Between a robot's wrist and the tool changer bolted to it lies the cover that closes the changer's air cylinder. Heights (mm) are measured from the robot's flange, positive towards the changer.

- Robot, ISO 9409-1-80-6-M8: Ø50 recess, 6 deep; six M8 screws at R40, from 0°; Ø8 pin at R40, 30°. The cover must centre the changer on it.
- Changer body: Ø100 recess from 3.5 to its floor at 6, with M5 threads at R42, 90/210/330°, and a Ø6 dowel at R40, 150°, reaching down to 0.5.
- A 66 × 1.5 O-ring in a Ø69 step presses on the cover's front; the piston stops there on a Ø24 boss.
- Air at 6 bar. On the test bench the cover must hold this without the robot behind it.
- Nothing may stand proud of the flange face outside the recess.
- 1,500 a year.

Air pushes the cover back with 0.6 × 3,739 = 2,240 N. On the robot the flange backs it; on the bench three M5 countersunk screws hold it, at 750 N each. That is light work for 6061-T6, turned from bar and drilled.

The disc is Ø99.95 × 6, with 0.05 play in the body. The screws' countersinks are 3 deep, leave 3 mm beneath, and sink the heads below the flange face.

The pilot is Ø49.98 and 5.5 long, so it cannot bottom in the robot's recess. It also makes the middle 11.5 thick, just where the flange gives no support. The Ø8 hole takes the robot's pin, and the Ø6.02 hole fits the body's dowel. Pilot, pin hole and dowel hole are all in this one piece, so the cover alone sets the changer's position on the wrist. The front is plain, for the O-ring and the piston's stop.

CAD program (CadQuery, mm):

```python
"""Cover.

z = 0 is the changer's mating face, where the tool docks. The robot's flange is at z = -39,
so a height in the brief is z + 39.
"""

from math import cos, radians, sin
import cadquery as cq

M5 = 5
CLEAR = {M5: 5.5}
EDGE = 0.5
FLANGE_T = 11
BOLT_R, BOLT_ANGLES = 40, range(0, 360, 60)
BOLT_D = 8.4
PILOT_D = 50
PILOT_L = 5.5
PILOT_PLAY = 0.02
ISO_PIN_D = 8
DOWEL_ANGLE = 30
DOWEL_D = 6
DOWEL_PLAY = 0.02
STROKE = 12.5
PISTON_T = 6.5
HUB_T = 2.5
STOP_T = 0.5
COVER_D = 100
COVER_T = 6
COVER_PLAY = 0.05
COVER_DOWEL_ANGLE = 150
COVER_SCREW_R = 42
COVER_SCREW_ANGLES = (90, 210, 330)
COVER_SINK_D = 11.6
PISTON_FRONT = -FLANGE_T - STROKE
RIM_FRONT = PISTON_FRONT - HUB_T
RIM_BACK = RIM_FRONT - PISTON_T
COVER_Z = RIM_BACK - STOP_T
ROBOT_Z = COVER_Z - COVER_T


def polar(radius, angles):
    return [(radius * cos(radians(a)), radius * sin(radians(a))) for a in angles]


COVER_RIM, PILOT, PILOT_END = COVER_D - COVER_PLAY, PILOT_D - PILOT_PLAY, ROBOT_Z - PILOT_L
COVER_OUTSIDE = [(PILOT - 2 * EDGE, PILOT_END), (PILOT, PILOT_END + EDGE), (PILOT, ROBOT_Z), (COVER_RIM, ROBOT_Z),
                 (COVER_RIM, COVER_Z - EDGE), (COVER_RIM - 2 * EDGE, COVER_Z)]

cover = (
    cq.Workplane("XZ")
    .polyline([(d / 2, z) for d, z in [(0, PILOT_END), *COVER_OUTSIDE, (0, COVER_Z)]])
    .close()
    .revolve(360, (0, 0), (0, 1))
)

cover = (
    cover.copyWorkplane(cq.Workplane("XY", origin=(0, 0, COVER_Z)))
    .pushPoints(polar(BOLT_R, BOLT_ANGLES))
    .hole(BOLT_D)
    .pushPoints(polar(BOLT_R, [DOWEL_ANGLE]))
    .hole(ISO_PIN_D)
    .pushPoints(polar(BOLT_R, [COVER_DOWEL_ANGLE]))
    .hole(DOWEL_D + DOWEL_PLAY)
)

# The screws sink into the face that looks to the rear; y stays up and x is negated.
rear = cq.Plane(origin=(0, 0, ROBOT_Z), xDir=(-1, 0, 0), normal=(0, 0, -1))
cover = (
    cover.copyWorkplane(cq.Workplane(rear))
    .pushPoints([(-x, y) for x, y in polar(COVER_SCREW_R, COVER_SCREW_ANGLES)])
    .cskHole(CLEAR[M5], COVER_SINK_D, 90)
)

result = cover
```
